Lining the inside of a furnace's steel shell, 175 mm in bore, this is the last layer of insulation, outside inner layers that end 75.5 mm from the axis and have their joints at 262°, counted anticlockwise from the front as seen from above. It stands on a flat floor; 158 mm above that lies a steel ring, which must press only on a rigid collar 150 mm across inside this layer. Three M5 nuts with their screws stick 7.5 mm inward from the shell at 0°, 119.2° and 240.8°, 131 mm above the floor, and 3,000 of these layers are needed a year. The steel ring is held by four pointed 3.5 mm tapping screws, which stick 7 mm inward from the shell at 45°, 135°, 225° and 315°, 150 mm above the floor.

The space between the inner layers and the shell is 12 mm, one thickness of needled ceramic fibre blanket. It is 128 kg/m³ and rated for 1,400 °C.

A height of 156 mm carries the layer up beside the collar's edge and stops 2 mm under the steel ring. The ring's force then goes into the collar.

Three windows, 14 mm high and 10° wide (about 15 mm at the shell), clear the nuts and screw ends. They go through the full thickness, because a steel-rule die cuts right through and can't make a pocket. The inner layers still cover the heater behind them. The ring's four screws need no windows: they are driven once the layer is in, pierce the soft blanket and end 5 mm short of the collar.

The ends meet at the rear with a gap of only 0.5°, under 1 mm. That is 82° from the inner layers' joints, so no straight gap leads from heater to shell.

The model, in OpenSCAD:

```openscad
// Outer wrap.

$fn = 360;

T = 1.2;
BASE_H = 100;
FOOT_H = 12;
PILLAR_L = 20;
PLATE_T = 1.5;
SPACER_L = 9;
RING_R = 2;
GUARD_D = 200;
GUARD_H = 198;
GUARD_T = 1;
GUARD_Z = 138;
GUARD_PITCH = 23;
GUARD_NUT_ROOM = 14;
COLLAR_STEP = 14;
FLOOR_H = 30;
FLOOR_SEAT = 6.5;
CARRIER_D = 103;
CARRIER_H = 142.5;
BLANKET = 12;
WRAP_SEAM = 0.5;  // in degrees
WINDOW_ANGLE = 10;
GASKET_FITTED = 8;  // thickness of the fibre gasket under the collar, as squeezed by the steel ring
MID_Z = FOOT_H + T + BASE_H / 2;
DECK_Z = MID_Z + BASE_H / 2;
PLATE_Z = DECK_Z + PILLAR_L;
SHELL_Z = PLATE_Z + PLATE_T + SPACER_L;
HEARTH_Z = SHELL_Z + T + FLOOR_H;
CARRIER_Z = HEARTH_Z - FLOOR_SEAT;
COLLAR_Z = CARRIER_Z + CARRIER_H + GASKET_FITTED;
OUTER_WRAP_H = COLLAR_Z + COLLAR_STEP - RING_R - HEARTH_Z;
GUARD_STEP = GUARD_PITCH / (GUARD_D / 2 - GUARD_T / 2) * 180 / PI;
GUARD_SCREWS = [for (k = [0, 9, -9]) [k * GUARD_STEP, 3 * GUARD_PITCH]];  // the three nuts: angle from the front, which is -Y, and height from GUARD_MID
GUARD_MID = GUARD_Z + GUARD_H / 2;
WRAP_R = CARRIER_D / 2 + 2 * BLANKET;  // inside radius
WRAP_WINDOWS = [for (s = GUARD_SCREWS)
    [s[0] - 90 - WINDOW_ANGLE / 2, GUARD_MID + s[1] - HEARTH_Z - GUARD_NUT_ROOM / 2]];  // first corners
eps = 0.1;


// One layer of fibre blanket round the heater.
module wrap(r, height, start, angle, thickness = BLANKET) {
    rotate([0, 0, start])
        rotate_extrude(angle = angle)
            translate([r, 0])
                square([thickness, height]);
}


difference() {
    wrap(WRAP_R, OUTER_WRAP_H, 90 + WRAP_SEAM / 2, 360 - WRAP_SEAM);
    for (w = WRAP_WINDOWS)  // room for the nuts and their screws
        translate([0, 0, w[1]])
            wrap(WRAP_R - eps, GUARD_NUT_ROOM, w[0], WINDOW_ANGLE, BLANKET + 2 * eps);
}
```
